Six shafts a year are needed to carry torque from a gear inside a robot's hull to a track sprocket outside. Positions are distances from the robot's centre plane. Two ball bearings, 25 × 52 × 15 mm, sit at 161 to 176 and 247 to 262 mm. The gear's hub spans 103 to 151 mm and the sprocket's hub 272 to 324 mm. Both have 25 mm bores with 8 mm keyways, 3.3 mm deep. A loose 10 mm sleeve lies between each hub and its bearing. Torque is 70 N m, with peaks of 140 N m in both directions. At peak the gear teeth push with 2.65 kN at 138.5 mm, and the track pulls with 2.5 kN at 280 mm. Neither hub may shift along the shaft. The bearings are sealed from mud.

The worst section is the journal at the inner bearing. The gear's 2.65 kN acts 30 mm away and gives 52 MPa of bending; 140 N m adds 46 MPa of torsion. Together that is about 95 MPa, which C45 carries without heat treatment.

Between the bearings the shaft grows to 31 mm. These shoulders stop both inner rings. An M10 thread in each end then clamps hub, sleeve and bearing against its shoulder. The shaft is 220 mm long and ends 0.5 mm inside each hub, so the clamping washer presses on the hub and not on the shaft.

The journals are 0.01 mm oversize for a light press. Under the hubs the shaft is 0.03 mm undersize, so they slide on.

Each key seat takes a key 45 mm long. At 70 N m the flank pressure is 5,600 / (37 × 3) = 50 MPa, and 100 MPa at peak. The shaft is turned from both ends, the seats are milled, and it is blackened.

CAD program (CadQuery, mm):

```python
"""Drive shaft."""

import cadquery as cq

PITCH = {3: 0.5, 4: 0.7, 5: 0.8, 6: 1, 8: 1.25, 10: 1.5, 12: 1, 16: 1.5, 22: 1.5}  # fine threads from M12, on panel fittings
EDGE = 0.5
SHAFT_GRIP = 0.01
TRACK_Y = 280
LUG_W = 52
WHEEL_GAP = LUG_W + 4
PLAY = 0.5
WEB_T = 10
WEB_Y = TRACK_Y + WHEEL_GAP / 2
HUB_FLANGE = 6
SHAFT_D = 25
SHAFT_MIDDLE = 31
SHAFT_BEARING_W = 15
BEARING_Y = (161, 247)
SHAFT_SLEEVE_L = 10
KEY, KEY_GRIP, HUB_L = (8, 7, 45), 0.02, 48  # DIN 6885, seat P9: 50 MPa on the flank at rated torque and 100 at peak
KEYWAY_DEPTHS = {8: (4, 3.3), 2: (1.2, 1)}  # DIN 6885, in shaft and hub, by the key's width
SHAFT_SLEEVE_Y = (BEARING_Y[0] - SHAFT_SLEEVE_L, BEARING_Y[1] + SHAFT_BEARING_W)
GEAR_HUB_Y, HUB_Y = (SHAFT_SLEEVE_Y[0] - HUB_L, SHAFT_SLEEVE_Y[0]), (SHAFT_SLEEVE_Y[1] + SHAFT_SLEEVE_L, WEB_Y + WEB_T + HUB_FLANGE)
SHAFT_Y = (GEAR_HUB_Y[0] + PLAY, HUB_Y[1] - PLAY)
KEY_Y = (GEAR_HUB_Y[1] - KEY[2] / 2 - PLAY, HUB_Y[0] + KEY[2] / 2 + PLAY)
JOURNAL = SHAFT_D + SHAFT_GRIP
SHAFT_OUTSIDE = [(SHAFT_D - 1, SHAFT_Y[0]), (SHAFT_D - 0.03, SHAFT_Y[0] + EDGE), (SHAFT_D - 0.03, BEARING_Y[0] - 1), (JOURNAL, BEARING_Y[0]),
                 (JOURNAL, BEARING_Y[0] + SHAFT_BEARING_W), (SHAFT_MIDDLE, BEARING_Y[0] + SHAFT_BEARING_W), (SHAFT_MIDDLE, BEARING_Y[1]), (JOURNAL, BEARING_Y[1]),
                 (JOURNAL, HUB_Y[0]), (SHAFT_D - 0.03, HUB_Y[0] + 1), (SHAFT_D - 0.03, SHAFT_Y[1] - EDGE), (SHAFT_D - 1, SHAFT_Y[1])]


def blind_thread(body, face, d, depth):
    """Tapped holes, with the core drilled three pitches further."""
    body = body.faces(face).workplane().hole(d, depth)
    return body.faces(face).workplane().hole(round(d - PITCH[d], 1), depth + 3 * PITCH[d])


def turned(profile):
    return cq.Workplane("XZ").polyline([(d / 2, z) for d, z in profile]).close().revolve(360, (0, 0, 0), (0, 1, 0))


def key_seat(d, key):
    return d / 2 - KEYWAY_DEPTHS[key[0]][0]


shaft = turned([(0, SHAFT_Y[0]), *SHAFT_OUTSIDE, (0, SHAFT_Y[1])])
for end in (">Z", "<Z"):
    shaft = blind_thread(shaft, end, 10, 18)

keyways = (
    cq.Workplane("YZ", origin=(key_seat(SHAFT_D, KEY), 0, 0))
    .pushPoints([(0, y) for y in KEY_Y])
    .slot2D(KEY[2], KEY[0] - KEY_GRIP, 90)
    .extrude(SHAFT_D - key_seat(SHAFT_D, KEY))
)

result = shaft.cut(keyways)
```
